A removable floor panel in a model boat needs a post under each of its two aft screws; that makes two posts a year.

The post is glued to a flat bilge floor, and the panel's underside lies 10 mm above that floor, parallel to it. The panel is 2.4 mm thick and held by an M2.5 x 8 countersunk screw, whose tip reaches 5.8 mm below the underside. Each screw is 18 mm from the boat's centre line. There is free floor from 12 to 24 mm out, so the post has 12 mm across.

The panel presses on a foam gasket with about 10 N, so reckon with 5 N of pull on each screw. It comes off every time the battery is changed, and the bilge gets damp.

The screw is undone at every battery change, and a thread cut in plastic would soon strip. The post therefore takes a brass M2.5 insert, melted in from the top.

It is a 7.5 mm square block, 10 mm high, which fits the 12 mm of free floor with room for glue. That leaves 2 mm of wall round the 3.5 mm hole at its thinnest. The hole is 7 mm deep: 4 mm for the insert, and the rest so that the screw's tip, 5.8 mm down, does not touch bottom. A small countersink starts the insert straight.

PETG stands the damp and softens cleanly round a hot insert. The block is printed solid, with the hole upright, so that the insert melts into full material. The foot gives 56 mm² of glue for a pull of 5 N, about 0.1 MPa.

The part in CadQuery (millimetres):

```python
"""Panel block. Takes a brass insert, since the panel comes off whenever the battery is changed."""

import cadquery as cq

PLAY = 0.2
LEAD_IN = 0.4
BILGE_DEPTH = 10
PANEL_INSERT_D = 3.5
BLOCK_W = 7.5
INSERT_L = 4


def block_body():
    return (
        cq.Workplane("XY")
        .box(BLOCK_W, BLOCK_W, BILGE_DEPTH, centered=(True, True, False))
        .edges("|Z")
        .chamfer(LEAD_IN)
    )


body = block_body()
result = (
    body.faces(">Z")
    .workplane(origin=(0, 0, BILGE_DEPTH))
    .cskHole(PANEL_INSERT_D, PANEL_INSERT_D + 2 * PLAY, 90, depth=INSERT_L + 3)
)
```
